In this hoist the motor sits behind the chain and the gears in front, so a shaft must carry the drive through the hollow chain wheel. Distances run rearward from the rear face of its front bearing.

- Bearing: 6202 (15 × 35 × 11), which also locates the shaft endways.
- Driven gear: 115 teeth, module 1.25, left-hand helix 10.5°, profile shift −0.3, at 82 mm centres. Its teeth lie from 6 to 22 mm, and move 1 mm rearward with wear. It slips at 97 N m.
- Oil seal for a 15 mm shaft: 28.5 to 35.5 mm.
- Chain wheel's bore: 17 mm, from 36 to 133 mm, turning at another speed.
- Coupling: from 136.3 mm, with a 14 × 0.5 involute spline (26 teeth, 25°). A rubber pad in it ends the shaft's room at 157 mm.
- The shaft goes in from the front, with seal and chain wheel in place.
- Speed: 1,365 rpm.
- Quantity: 3,000 a year.

The gear's centres and helix call for a pinion of 14 teeth. Its root is 15.4 mm in diameter, which would leave 0.2 mm of wall on a 15 mm shaft, so pinion and shaft are one piece. It is turned from 20MnCr5, hobbed at both ends and case-hardened for the teeth. Bearing seat and seal journal are ground.

Behind the pinion nothing is thicker than 15 mm, so the shaft can pass the seal from the front. But a free seal's lip is up to 1 mm narrower than its shaft, and the square 14.6 mm shoulder beside the neck would cut it. So the shaft goes in with a thin fitting sleeve over its spline, 14.1 mm inside and 14.8 mm outside, with a tapered nose, pushed up to that shoulder. The sleeve is drawn off at the rear before the motor goes on. A chamfer on the shoulder wouldn't replace it, as the spline's sharp teeth, 14 mm across, are as thick as the narrowest lip. In the chain wheel the shaft is mostly 14.6 mm thick, which clears the bore by 1.2 mm all round.

The teeth are 24 mm long. They still cover the gear when it has moved back, and their front end is the bearing's shoulder. A circlip groove beyond the bearing holds the shaft endways.

The thinnest section is the 11.35 mm neck beside the spline. When the gear slips, the shaft carries 97 × 14 / 115 = 11.8 N m, or 41 MPa of shear there. The teeth also bend the shaft, which rests on the bearing and, through the spline, on the coupling. They push with 1,415 N, 19.5 mm from the bearing's middle, and the spline's middle is 156.5 mm from it, so the spline takes 1,415 × 19.5 / 156.5 = 176 N. The most stressed section is thus the 14.4 mm undercut behind the pinion, 127 mm from the spline's middle: 22.4 N m bend it with 76 MPa, and with 20 MPa of shear that makes 84 MPa, against 74 MPa in the neck. Both are low for 20MnCr5. The shoulder next to the neck keeps the coupling from creeping forward.

The model, in FreeCAD:

```python
"""Pinion shaft. Z runs forward along its axis; the rear face of the front bearing, from which the brief measures, is at Z = 113."""

import FreeCAD as App
import Part
from FreeCAD import Vector
from math import acos, atan, cos, degrees, pi, radians, sin, tan

JOINT = 80


class Gear:
    def __init__(self, module, count, shift, helix, angle=20, addendum=1, dedendum=1.25, backlash=0.1):
        self.module = module
        self.count = count
        self.shift = shift
        self.helix = helix
        self.angle = angle
        self.addendum = addendum
        self.dedendum = dedendum
        self.backlash = backlash


def gear_pinion(module, pinion, wheel, shift):
    """A right-handed pinion, with the helix that fills the centres."""
    helix = degrees(acos(module * (pinion + wheel) / (2 * CENTRES)))
    return Gear(module, pinion, shift, helix)


def spline_shaft(size, module, addendum=1):
    """Shaft of a hobbed involute spline; the play comes off the shaft."""
    count = round(size / module) - 2
    return Gear(module, count, 0, 0, 25, addendum, 1.25, 0.05)


CENTRES = 82
SEAT_PRESS = 0.012
FAST_PINION = gear_pinion(1.25, 14, 115, 0.3)
SMALL_SPLINE = spline_shaft(14, 0.5)
PINION_SEAT = 113
COUPLING_BACK = -68
SMALL_NECK = 9
SMALL_SPLINE_L = 12
PAD_T = 3
PAD_BACK = COUPLING_BACK + SMALL_NECK + SMALL_SPLINE_L
PAD_FRONT = PAD_BACK + PAD_T
COUPLING_FRONT = PAD_FRONT + SMALL_SPLINE_L + SMALL_NECK
CLUTCH_BACK = 83
CLUTCH_PLATE = 6
LINING_T = 2
CLUTCH_FACE = 16
CLUTCH_WHEEL = CLUTCH_BACK + CLUTCH_PLATE + LINING_T
CLUTCH_MID = CLUTCH_WHEEL + CLUTCH_FACE / 2


def outline(*corners):
    """A face from corners (radius, z), (radius, z, fillet) or (radius, z, -chamfer); the last one is sharp."""
    # drawn toward +Y, where the splines have a gap
    points = [Vector(0, c[0], c[1]) for c in corners]
    edges = []
    here = points[-1]
    for i, corner in enumerate(corners):
        point = points[i]
        if len(corner) == 2:
            edges.append(Part.LineSegment(here, point).toShape())
            here = point
            continue
        size = corner[2]
        back = (points[i - 1] - point).normalize()
        ahead = (points[i + 1] - point).normalize()
        half = back.getAngle(ahead) / 2
        setback = size / tan(half) if size > 0 else -size
        first = point + back * setback
        last = point + ahead * setback
        edges.append(Part.LineSegment(here, first).toShape())
        if size > 0:
            middle = point + (back + ahead).normalize() * (size / sin(half) - size)
            edges.append(Part.Arc(first, middle, last).toShape())
        else:
            edges.append(Part.LineSegment(first, last).toShape())
        here = last
    return Part.Face(Part.Wire(edges))


def turned(*corners):
    """Revolves an outline of (radius, z) about Z."""
    return outline(*corners).revolve(Vector(0, 0, 0), Vector(0, 0, 1), 360)


def groove(shaft, d, start, width):
    """A circlip or seal groove with its floor at the diameter d."""
    mouth = d / 2 + 3
    return shaft.cut(turned((d / 2, start), (mouth, start), (mouth, start + width), (d / 2, start + width)))


def relief(d, shoulder, side):
    """The corners of a DIN 509 E undercut, for a ground seat on that side of its shoulder."""
    return [(d / 2 - 0.3, shoulder, 0.6), (d / 2 - 0.3, shoulder + 1.4 * side), (d / 2, shoulder + 2.5 * side)][::side]


def centre_hole(shaft, face, inward):
    """A 60 degree centre, on which a shaft is turned and ground."""
    depth = CENTRE_D / 2 * tan(radians(60))
    return shaft.cut(Part.makeCone(CENTRE_D / 2, 0, depth, Vector(0, 0, face), Vector(0, 0, inward)))


def pitch_r(gear):
    return gear.module * gear.count / cos(radians(gear.helix)) / 2


def tip_r(gear):
    return pitch_r(gear) + gear.module * (gear.shift + gear.addendum)


def root_r(gear):
    return pitch_r(gear) + gear.module * (gear.shift - gear.dedendum)


def flank(gear, shares):
    """Radius and half angle of an involute tooth, at those shares of its height."""
    slope = tan(radians(gear.angle))
    alpha = atan(slope / cos(radians(gear.helix)))
    base = pitch_r(gear) * cos(alpha)
    foot = max(base, root_r(gear))
    at_base = (pi / 2 + 2 * gear.shift * slope) / gear.count - gear.backlash / pitch_r(gear) / 2 + tan(alpha) - alpha
    return [(r, at_base - tan(acos(base / r)) + acos(base / r)) for r in (foot + (tip_r(gear) - foot) * share for share in shares)]


def polar(r, a):
    return Vector(r * cos(a), r * sin(a), 0)


def spline_edge(points):
    curve = Part.BSplineCurve()
    curve.interpolate(points)
    return curve.toShape()


def gear_section(gear):
    """The closed wire of a gear; a tooth points along X."""
    side, root, step = flank(gear, (0, 0.12, 0.35, 0.65, 1)), root_r(gear), 2 * pi / gear.count
    (foot, wide), (tip, narrow) = side[0], side[-1]
    edges = []
    for k in range(gear.count):
        mid = step * k
        if root < foot:
            edges.append(Part.LineSegment(polar(root, mid - wide), polar(foot, mid - wide)).toShape())
        edges.append(spline_edge([polar(r, mid - half) for r, half in side]))
        edges.append(Part.Arc(polar(tip, mid - narrow), polar(tip, mid), polar(tip, mid + narrow)).toShape())
        edges.append(spline_edge([polar(r, mid + half) for r, half in reversed(side)]))
        if root < foot:
            edges.append(Part.LineSegment(polar(foot, mid + wide), polar(root, mid + wide)).toShape())
        edges.append(Part.Arc(polar(root, mid + wide), polar(root, mid + step / 2), polar(root, mid + step - wide)).toShape())
    return Part.Wire(edges)


def teeth(gear, start, end, middle):
    """Helical teeth; one points along X at the height middle."""
    twist = degrees(tan(radians(gear.helix)) / pitch_r(gear))
    helix = Part.Wire(Part.makeHelix(360 / twist, end - start, pitch_r(gear)))
    solid = helix.makePipeShell([gear_section(gear)], True, True)
    solid.rotate(Vector(0, 0, 0), Vector(0, 0, 1), twist * (start - middle))
    solid.translate(Vector(0, 0, start))
    return solid


def pinion_teeth(shaft, gear, start, end, middle):
    """Turns a shaft's collar into a pinion."""
    shaft = shaft.cut(Part.makeCylinder(1.5 * tip_r(gear), end - start, Vector(0, 0, start)))
    return shaft.fuse(teeth(gear, start, end, middle)).removeSplitter()


def splines(shaft, gear, cutter, start, end):
    """Cuts the gaps of a spline into a turned shaft."""
    core = Part.Face(gear_section(cutter)).extrude(Vector(0, 0, end - start))
    core.translate(Vector(0, 0, start))
    gaps = Part.makeCylinder(tip_r(gear) + 0.5, end - start, Vector(0, 0, start)).cut(core)
    return shaft.cut(gaps)


CENTRE_D = 5
PINION_BACK, PINION_JOURNAL, PINION_END, PINION_GROOVE = CLUTCH_WHEEL - 2, JOINT - 6, PINION_SEAT + 14.5, (14.3, PINION_SEAT + 11, 1.1)  # DIN 471 15
PINION_SHAFT = [  # shaft seat 6202; the square shoulder at COUPLING_FRONT stops the coupling, and the sleeve that guards the seal in fitting
    (0, PAD_FRONT), (tip_r(SMALL_SPLINE), PAD_FRONT, -1), (tip_r(SMALL_SPLINE), COUPLING_FRONT - SMALL_NECK), (root_r(SMALL_SPLINE) - 0.2, COUPLING_FRONT - SMALL_NECK + 2),
    (root_r(SMALL_SPLINE) - 0.2, COUPLING_FRONT, 0.6), (7.3, COUPLING_FRONT), (7.3, PINION_JOURNAL - 1), (7.5, PINION_JOURNAL), *relief(15, PINION_BACK, -1),
    (tip_r(FAST_PINION), PINION_BACK), (tip_r(FAST_PINION), PINION_SEAT), *relief(15 + SEAT_PRESS, PINION_SEAT, 1), ((15 + SEAT_PRESS) / 2, PINION_END, -0.8), (0, PINION_END)]

part = turned(*PINION_SHAFT)
part = groove(part, *PINION_GROOVE)
part = centre_hole(part, PAD_FRONT, 1)
part = centre_hole(part, PINION_END, -1)
part = splines(part, SMALL_SPLINE, spline_shaft(14, 0.5, 1.1), PAD_FRONT, COUPLING_FRONT - 2)
part = pinion_teeth(part, FAST_PINION, PINION_BACK, PINION_SEAT, CLUTCH_MID)

result = part
Part.show(result)
```
